- Outer roof over the driver's cab of a small bus; it keeps out rain and closes the body's shape.
- Datum: the outer surface at the rear centre. x runs rearward along the roof, which falls 7.7 degrees toward the nose; y runs across.
- The outer surface is part of a cylinder of 9,000 radius along x.
- Side panels begin at y ±773. The panel behind begins at about x +3.
- Two roof rails at y ±560 run from x -1,528 to -48; their tops lie 11 below the outer surface.
- In front, a sensor cover's rear edge lies at x -1,704 from y -564 to 564, its top 23 to 38 below the roof line. The roof must lap it by at least 80 at the middle. Behind it, at about x -1,540, a foam seal across the cab closes the gap under the roof.
- Sun, frost and brush washing; up to 40 K from the temperature at fitting.
- 50 a year.

Rain and heat growth decide this panel more than load does. I form it from ASA sheet, which stands sunlight without a gel coat. The shape is a shallow curve without undercuts, so one simple mould does for 50 a year, and a router trims the edge.

The wall is 5. That leaves 6 over the rails for elastic adhesive, which can shear as the panel grows. At 40 K a side edge moves by 767 x 0.00009 x 40 = 2.8 mm. The sides end at y ±767, so the 6 mm seams stay open.

The front edge runs forward to a blunt point with a radius of 1,400. It reaches x -1,814 at the middle and laps the sensor cover by 110. Toward the sides the lap shrinks to 4 at the cover's ends, and from there to its corners at x -1,650 the roof laps nothing. Rain gets in under the edge there, so the foam seal behind it has to keep water out of the cab. There are no holes: everything on the roof line is carried by other parts.

The model, in build123d:

```python
"""Cab roof."""

import math
from functools import cache
from build123d import *

def sin(degrees):
    return math.sin(math.radians(degrees))


def cos(degrees):
    return math.cos(math.radians(degrees))


def tan(degrees):
    return math.tan(math.radians(degrees))


def rect(u0, u1, v0, v1, radius=0):
    return [(u0, v0, radius), (u1, v0, radius), (u1, v1, radius), (u0, v1, radius)]


HALF_WIDTH = 1150
CAB_END = 2170
WALL = 5
SEAM = 3
SIDE_RADIUS, WIDEST = 15000, 1400
CANT = 2530
CAB_TAPER, CAB_SLOPE = 6.8, 7.7  # degrees by which the cab narrows and falls toward the nose
CAB_ROOF, CAB_CROWN_RADIUS, CAB_CORNER, CAB_ROOF_EDGE = 3085, 9000, 105, 770
PILLAR_ANGLE = 43
PILLAR_LEAN = 2.2
PILLAR_EDGE = ((266, 865, 1130), (500, 865 - 1470 * tan(PILLAR_LEAN), 2600))  # where the windscreen meets the pillar
PLAN = Plane.XY
ADD, CUT, KEEP = Mode.ADD, Mode.SUBTRACT, Mode.INTERSECT


def outline(points, grow=0):
    """A face through the corners (u, v) or (u, v, radius), offset outward by grow."""
    spots = [Vector(p[0], p[1]) for p in points]
    hand = math.copysign(1, sum(a.cross(b).Z for a, b in zip(spots, spots[1:] + spots[:1])))
    corners = []
    for k, here in enumerate(spots):
        come, go = (here - spots[k - 1]).normalized(), (spots[(k + 1) % len(spots)] - here).normalized()
        turn = math.atan2(come.cross(go).Z, come.dot(go))
        outward = (Vector(come.Y, -come.X) + Vector(go.Y, -go.X)).normalized() * hand
        convex = math.copysign(1, turn * hand)
        tip = here + outward * (grow / math.cos(turn / 2))
        radius = max(points[k][2] + grow * convex, 0.5) if len(points[k]) > 2 and points[k][2] else 0
        leg = radius * abs(math.tan(turn / 2))
        corners.append((tip - come * leg, tip - outward * (convex * radius * (1 / math.cos(turn / 2) - 1)), tip + go * leg))
    edges = []
    for (start, middle, end), following in zip(corners, corners[1:] + corners[:1]):
        if (end - start).length > 1e-6:
            edges.append(Edge.make_three_point_arc(start, middle, end))
        if (following[0] - end).length > 1e-6:
            edges.append(Edge.make_line(end, following[0]))
    return Face(Wire(edges))


def pad(plane, points, start, end, mode=ADD, grow=0):
    """Extrudes an outline on a plane from start to end along its normal."""
    extrude(plane.offset(start) * outline(points, grow), amount=end - start, dir=plane.z_dir, mode=mode)


def block(x0, x1, y0, y1, z0, z1, mode=ADD, radius=0):
    pad(PLAN, rect(x0, x1, y0, y1, radius), z0, z1, mode)


def rounds(plane, spots, diameter, start, end, mode=ADD):
    """Extrudes a circle at each spot (u, v) of a plane."""
    discs = [plane.offset(start) * Pos(u, v) * Face(Wire.make_circle(diameter / 2)) for u, v in spots]
    extrude(discs, amount=end - start, dir=plane.z_dir, mode=mode)


def frame(origin, normal, along=None):
    """A plane whose x lies as nearly as it can along the given way."""
    normal = Vector(normal).normalized()
    along = Vector(along or ((0, 1, 0) if abs(normal.X) > 0.9 else (1, 0, 0)))
    return Plane(origin, along - normal * along.dot(normal), normal)


def beyond(point, normal):
    """Cuts away all that lies beyond a plane."""
    split(bisect_by=frame(point, normal), keep=Keep.BOTTOM)


def keep_between_sides(x, taper, depth):
    """Keeps what lies between the two side arcs, which close in toward +x by the taper from their full width at x."""
    for s in (-1, 1):
        axis = frame(Vector(x, s * HALF_WIDTH, WIDEST) - Vector(sin(taper), s * cos(taper), 0) * SIDE_RADIUS, (cos(taper), -s * sin(taper), 0), (0, 0, 1))
        rounds(axis, [(0, 0)], 2 * (SIDE_RADIUS - depth), -3000, 3000, KEEP)


def keep_under_cab_roof(depth):
    up = Vector(-sin(CAB_SLOPE), 0, cos(CAB_SLOPE))
    axis = frame(Vector(CAB_END, 0, CAB_ROOF) - up * CAB_CROWN_RADIUS, (cos(CAB_SLOPE), 0, sin(CAB_SLOPE)))
    rounds(axis, [(0, 0)], 2 * (CAB_CROWN_RADIUS - depth), -3500, 3000, KEEP)


@cache
def cab(depth):
    """The cab above its shoulder: it narrows and falls toward the nose, and the pillars' faces bevel its corners."""
    with BuildPart() as part:
        block(-100, CAB_END + 120, -1300, 1300, 0, 3300)
        keep_between_sides(CAB_END, -CAB_TAPER, depth)
        keep_under_cab_roof(depth)
        fillet([e for e in part.edges() if e.length > CAB_END and e.center().Z > CANT and abs(e.center().Y) > 700], CAB_CORNER - depth)
        for s in (-1, 1):
            low, high = (Vector(x, s * y, z) for x, y, z in PILLAR_EDGE)
            normal = (high - low).cross(Vector(cos(PILLAR_ANGLE), s * sin(PILLAR_ANGLE), 0)).normalized() * s
            beyond(low - normal * depth, normal)
            face = next(f for f in part.faces().filter_by(GeomType.PLANE) if f.normal_at().dot(normal) > 0.999)
            fillet([e for e in face.edges() if e.geom_type != GeomType.LINE and e.center().X > -99], 45 - depth)
    return part.part


def skin(body, wall=WALL):
    """Starts a panel as the layer between a body's outside and its inside."""
    add(body(0))
    add(body(wall), mode=CUT)


def seen_from(place, shape):
    """The shape in the coordinates of its place."""
    with BuildPart() as part:
        add(place.inverse() * shape)
    return part.part


ON_CAB_ROOF = Pos(CAB_END, 0, CAB_ROOF) * Rot(0, -CAB_SLOPE, 0)

edge = CAB_ROOF_EDGE - SEAM
with BuildPart() as part:
    skin(cab)
    pad(Plane(ON_CAB_ROOF), [(-SEAM - 5, -edge), (-SEAM - 5, edge), (-1650, edge), (-1870, 0, 1400), (-1650, -edge)], -200, 50, KEEP)

result = seen_from(ON_CAB_ROOF, part.part)
```
